Cables up to 8 mm thick, under 2 kg in all, run rearward beneath the steel tank shelf of a scrubbing robot and join from both sides along the way; they need a support that they can be laid into and tied to, 1,000 a year. Measured from the shelf's front edge and the robot's centre plane, the cables leave upward through an opening in the shelf from 422 to 474 mm back and from 30 to 150 mm to the right, an actuator fills the space up to 19 mm right of centre, the end of its pin reaches 22.4 mm right of centre, and from 272 mm back a battery slides in with its top 30 mm below the shelf's underside. The robot shakes, and sharp edges would chafe the cables.

A shallow channel hung from the shelf carries the cables. It is 2 mm steel, laser-cut and bent twice, 130 mm wide and 385 mm long, and it ends 32 mm short of the opening so that the cables can turn upward.

It hangs 26 mm deep, which leaves 4 mm over the battery, and its inner side stands 7 mm clear of the actuator and 3.6 mm clear of the end of its pin.

Cables must enter from the side, so each side is cut down to 11 mm for most of its length. That leaves slots 15 mm high, enough for an 8 mm cable. Three hangers per side, 25 mm long, reach up to the shelf and are welded there. The cut-outs have 4 mm corner radii, and powder coating covers the edges. That alone would not keep the cables from chafing: the coating is only about 0.1 mm thick, thinnest on a sharp edge, and the cables would rub across the cut sheet where they enter and leave. Push-on plastic edging with 1 mm walls therefore covers the cut-outs and both ends of the floor. It goes on once the tray is welded and coated, since the heat of either would spoil it; this leaves slots 14 mm high, 3 mm over the battery and 2.6 mm beside the pin. The edging is bought by length, and the model below shows the steel alone.

Nine 6 mm holes in the floor take cable ties.

The part in CadQuery (millimetres):

```python
"""Cable tray. Hangs under the shelf; leads come in over its low sides, and are tied through the holes in its floor.

x is 0 on the robot's centre plane and negative to its right; y runs rearward, with the shelf's front edge at 190; z runs up, with the shelf's underside at 392.
"""

import cadquery as cq

SHEET = 3
SHELF_Z = 395
TRAY_X = (-155, -27)
TRAY_Y = (195, 580)
TRAY_Z = 366
TRAY_HANGERS = ((195, 220), (395, 420), (545, 570))

(left, right), (front, rear), top = TRAY_X, TRAY_Y, SHELF_Z - SHEET

# 2 mm sheet, bent up at both sides; left and right are on the middle of the sheet
inside = (
    cq.Workplane("XY", origin=(left + 1, front, TRAY_Z + 2))
    .box(right - left - 2, rear - front, top - TRAY_Z - 2, centered=False)
    .edges("|Y and <Z")
    .fillet(2)
)
tray = (
    cq.Workplane("XY", origin=(left - 1, front, TRAY_Z))
    .box(right - left + 2, rear - front, top - TRAY_Z, centered=False)
    .edges("|Y and <Z")
    .fillet(4)
    .cut(inside)
)

for (_, start), (end, _) in zip(TRAY_HANGERS, [*TRAY_HANGERS[1:], (rear + 10, 0)]):
    # after coating, push-on edging covers these edges and the floor's ends
    opening = (
        cq.Workplane("XY", origin=(left - 2, start, TRAY_Z + 11))
        .box(right - left + 4, end - start, top - TRAY_Z - 1, centered=False)
        .edges("|X")
        .fillet(4)
    )
    tray = tray.cut(opening)

holes = (
    cq.Workplane("XY", origin=((left + right) / 2, (front + rear) / 2, TRAY_Z))
    .rarray((right - left) / 2 - 20, (rear - front) / 2 - 15, 3, 3)
    .circle(6 / 2)
    .extrude(2)
)

result = tray.cut(holes)
```
